Design the output disc of an outdoor servo, to which users screw their levers. Heights count along the shaft axis from the lower end of the shaft's flutes.
- Shaft: hardened, 7.91 mm across, with ten round flutes of about 0.8 mm radius, 6.4 mm across their roots, up to height 4.9, the last 0.8 mm of which is a 45-degree lead-in. Below the flutes it is a full 7.99 mm round. Its end has an M3 thread.
- Centre screw M3 x 8, on a 9 x 0.8 mm washer and a 0.45 mm lock washer; screw seat at 6.35.
- Levers: seat at 6.4, eight M3 screws on a 25 mm circle, 15 mm centre hole.
- Servo case: boss 16.6 mm across, top at 2.5, with a well 13.4 mm across down to -0.2.
- Load: 10.79 N m either way with 216 N sideways at the lever seat; no play on the shaft.
- Rain and washing. Yearly need: 500.

Rain and tapped holes that are used again and again call for solid stainless. 303 turns, broaches and taps well, and is passivated.

The disc is 30 mm across and 3.5 mm thick, which gives each M3 screw more than six turns of thread. At peak torque each of the eight carries 10.79 / 0.0125 / 8 = 108 N.

A 12.4 mm hub reaches down into the boss's well with 0.5 mm to spare all round, so the flutes engage almost over their full length. The broached bore is 0.01 mm tighter than the shaft across the tips, and the centre screw draws it on until its ribs meet the ends of the flutes. The ribs then bear about 100 MPa: 3,000 N over ten ribs of 4.1 x 0.75 mm.

A raised cone, 14.2 mm at its foot, enters the lever's centre hole with 0.4 mm to spare all round. Its 9.3 mm recess holds the washers.

CAD program (build123d, mm):

```python
"""Horn."""

from functools import cache
from build123d import *

EDGE_BREAK = 0.2
LEAD_IN = 0.3
SPLINE_Z = 78
SPLINE_D = 7.9
FLUTES = 10
FLUTE_R = 0.8
HORN_D, HORN_Z, HORN_T, HORN_PCD, HORN_HOLES, HORN_TAP_D = 30, 84.4, 3.5, 25, 8, 3
CONE_D, CONE_TOP_D, CONE_H, RECESS_D = 14.2, 11, 1.7, 9.3
SCREW_TOP_Z, LOCK_WASHER_T, HORN_WASHER_T = 87.35, 0.45, 0.8
SCREW_SEAT_Z = SCREW_TOP_Z - 3
RECESS_Z = SCREW_SEAT_Z - LOCK_WASHER_T - HORN_WASHER_T
HUB_D = 12.4
HORN_BORE_D = 6.4


def half_section(points):
    """A section of (radius, height) corners, to be turned about z."""
    with BuildSketch(Plane.XZ) as section:
        Polygon(*points, align=None)
    return section.sketch


@cache
def spline_plan(tight=0, stock=0):
    """Ten round flutes: the horn's bore, or with its interference the shaft's end; stock is left on the tips."""
    with BuildSketch() as plan:
        Circle((SPLINE_D + tight) / 2 + stock)
        with PolarLocations(HORN_BORE_D / 2 + FLUTE_R, FLUTES):
            Circle(FLUTE_R - tight / 2, mode=Mode.SUBTRACT)
    return plan.sketch


def horn_profile(bore_d):
    """Radius and height over the hub's end."""
    face, under, floor = HORN_Z - SPLINE_Z, HORN_Z - HORN_T - SPLINE_Z, RECESS_Z - SPLINE_Z
    edge = EDGE_BREAK / 2
    return [(bore_d / 2, 0), (HUB_D / 2 - LEAD_IN, 0), (HUB_D / 2, LEAD_IN), (HUB_D / 2, under), (HORN_D / 2 - edge, under), (HORN_D / 2, under + edge),
            (HORN_D / 2, face - edge), (HORN_D / 2 - edge, face), (CONE_D / 2, face), (CONE_TOP_D / 2, face + CONE_H),
            (RECESS_D / 2, face + CONE_H), (RECESS_D / 2, floor), (bore_d / 2, floor)]


with BuildPart() as horn:
    revolve(half_section(horn_profile(HORN_BORE_D - 1)), Axis.Z)
    extrude(spline_plan(), RECESS_Z - SPLINE_Z, mode=Mode.SUBTRACT)
    with Locations((0, 0, HORN_Z - SPLINE_Z)), PolarLocations(HORN_PCD / 2, HORN_HOLES):
        CounterSinkHole(HORN_TAP_D / 2, HORN_TAP_D / 2 + EDGE_BREAK, HORN_T, 90)

result = horn.part
```
